- Holds the fixed halves of four push-in liquid couplings at the back of a bottle compartment.
- Datum: middle of the mounting face, which lies on a 1.9 mm steel bulkhead.
- Coupling axes at x = ±46 and ±138. Each bottle brings a nose 15.8 in diameter and 18 long, with an O-ring of 2 mm cord in a 12.6 mm groove, 7 to 9.5 from the nose's root. The root stops 30 in front of the datum.
- Behind each axis a hose fitting with a 7 mm long G1/8 thread comes in through an 18 mm hole.
- M4 x 35 screws from the front into nuts at x = ±92.
- Push 50 N a bottle; liquid from -70 to +35 kPa.
- Formalin, ethanol, xylene.
- Needed: 800 a year.

Each coupling needs a smooth bore for an O-ring and a thread behind it, in a material that xylene and formalin leave alone. PVDF does that and machines cleanly. At 800 a year I saw 30 x 30 bar to 316 mm and drill it in a jig; a mould for so thick a piece isn't worth it.

The bore is 16. The gap at the groove is then (16 - 12.6) / 2 = 1.7 mm, and the 2 mm cord is squeezed 15%. The mouth opens to 19 over 1.5 mm, so a nose that arrives slightly off centre slides in, and the ring meets no sharp edge.

The bore is 20 deep, 2 more than the nose. Behind the drill's cone about 8 mm remains for the G1/8 thread, enough for the 7 mm fitting. The screw holes lie midway between sockets, where the bar is solid.

The model, in build123d:

```python
"""Reagent socket block."""

from build123d import *

BOTTLE_PITCH = 92
SOCKET_D, SOCKET_DEEP, BLOCK = 16, 20, 30
G8 = (9.73, 0.907)
DOWN = (Align.CENTER, Align.CENTER, Align.MAX)
CUT = Mode.SUBTRACT
NY = (0, -1, 0)
PZ = (0, 0, 1)
SIDES = (-1, 1)


def at(x, y, z, way=PZ):
    return Plane((x, y, z), z_dir=way).location


def row(pitch, count):
    return [(k - (count - 1) / 2) * pitch for k in range(count)]


def on(bases, *places):
    return [base * place for base in bases for place in places]


def holes(d, places, depth=30, top=0):
    with Locations(*on(places, Pos(0, 0, top))):
        Cylinder(d / 2, depth, align=DOWN, mode=CUT)


def drilled(d, places, depth, top=0):
    """Blind holes that end in the drill's point."""
    holes(d, places, depth, top)
    with Locations(*on(places, Pos(0, 0, top - depth))):
        Cone(0, d / 2, 0.3 * d, align=DOWN, mode=CUT)


def block(x, y, z, mode=Mode.ADD):
    with Locations((x[0], y[0], z[0])):
        Box(x[1] - x[0], y[1] - y[0], z[1] - z[0], align=(Align.MIN,) * 3, mode=mode)


def span(size):
    return -size / 2, size / 2


pitch = BOTTLE_PITCH
count = 4
screws = BOTTLE_PITCH

with BuildPart() as bar:
    block(span(pitch * (count - 1) + 40), (-BLOCK, 0), span(BLOCK))
    mouths = [at(x, -BLOCK, 0, NY) for x in row(pitch, count)]
    drilled(SOCKET_D, mouths, SOCKET_DEEP)
    with Locations(*mouths):
        Cone(SOCKET_D / 2, SOCKET_D / 2 + 1.5, 1.5, align=DOWN, mode=CUT)
    holes(G8[0], mouths, BLOCK)
    holes(4.5, [at(s * screws, -BLOCK, 0, NY) for s in SIDES], BLOCK)

result = bar.part
```
